- Hold an electrical box beside a crane's spreader, above a cable tray.
- Datum: the tray's underside, at the middle of the box's length.
- The tray's side wall is 50 mm high. The bracket stands against its outer face.
- The box is 260 mm long, 102 mm high below its lid, and weighs 2.4 kg. It begins 55 mm above the datum.
- On the side facing the bracket it has two M6 threads, 80 mm either side of the middle and 106 mm up.
- Its earth screw is on the rear end, 75 mm up. A short wire must go from there to an earth point on the bracket.
- Six a year; the spreader is lifted and lowered all day.

The box hangs beside the line of the tray's wall, so a flat upright plate reaches it without a bend. I use 6 mm S235, laser cut, 460 mm long at its foot. That gives a long weld along the tray wall for a box of 2.4 kg.

Two 6.6 mm holes at 106 mm height take the box's screws. The plate runs from 160 mm ahead of the box's middle to 300 mm behind it. At the rear it is 50 mm high, the same as the tray's wall. From there its top edge slopes up to 220 mm at the front, with rounded top corners.

The earth point is an M6 thread, 170 mm behind the middle and 75 mm up. That is level with the box's own earth screw and 40 mm beyond its end, so the wire is short and straight. The plate is thick enough for the thread to need no nut.

The model, in OpenSCAD:

```openscad
// Box bracket. An upright welded to the outer face of the tray's side wall; it carries the field box, whose middle is at x = 0.

$fn = 96;
eps = 0.01;

CLEAR_M6 = 6.6;  // ISO 273, medium
TRAY_H = 50;
SHELF_Z = 3455;
SPINE_BOX = [84, 260, 102];
SPINE_BOX_Z = 3510;
SPINE_BOX_SCREWS = 160;
BOX_BRACKET = [460, 220, 6];
BOX_BRACKET_TOP = 60;
BOX_BRACKET_AHEAD = 30;
BOX_EARTH_Y = 170;
BOX_EARTH_Z = 20;

length = BOX_BRACKET[0];
height = BOX_BRACKET[1];
t = BOX_BRACKET[2];
front = -SPINE_BOX[1] / 2 - BOX_BRACKET_AHEAD;
middle = SPINE_BOX_Z + SPINE_BOX[2] / 2 - SHELF_Z;

corner_r = 10;
slope = atan2(height - TRAY_H, length - BOX_BRACKET_TOP);

module outline() {
    hull() {
        polygon([[front, 0], [front + length, 0], [front + length, TRAY_H]]);
        // rounded top corners
        translate([front + corner_r, height - corner_r])
            circle(r = corner_r);
        translate([front + BOX_BRACKET_TOP - corner_r * tan(slope / 2), height - corner_r])
            circle(r = corner_r);
    }
}

module hole(d) {
    translate([0, 0, -eps])
        cylinder(d = d, h = t + 2 * eps);
}

module bracket() {
    difference() {
        linear_extrude(height = t)
            outline();
        for (x = [-1, 1] * SPINE_BOX_SCREWS / 2)
            translate([x, middle, 0])
                hole(CLEAR_M6);
        translate([BOX_EARTH_Y, SPINE_BOX_Z + BOX_EARTH_Z - SHELF_Z, 0])
            hole(6);  // M6, the spine's earth
    }
}

bracket();
```
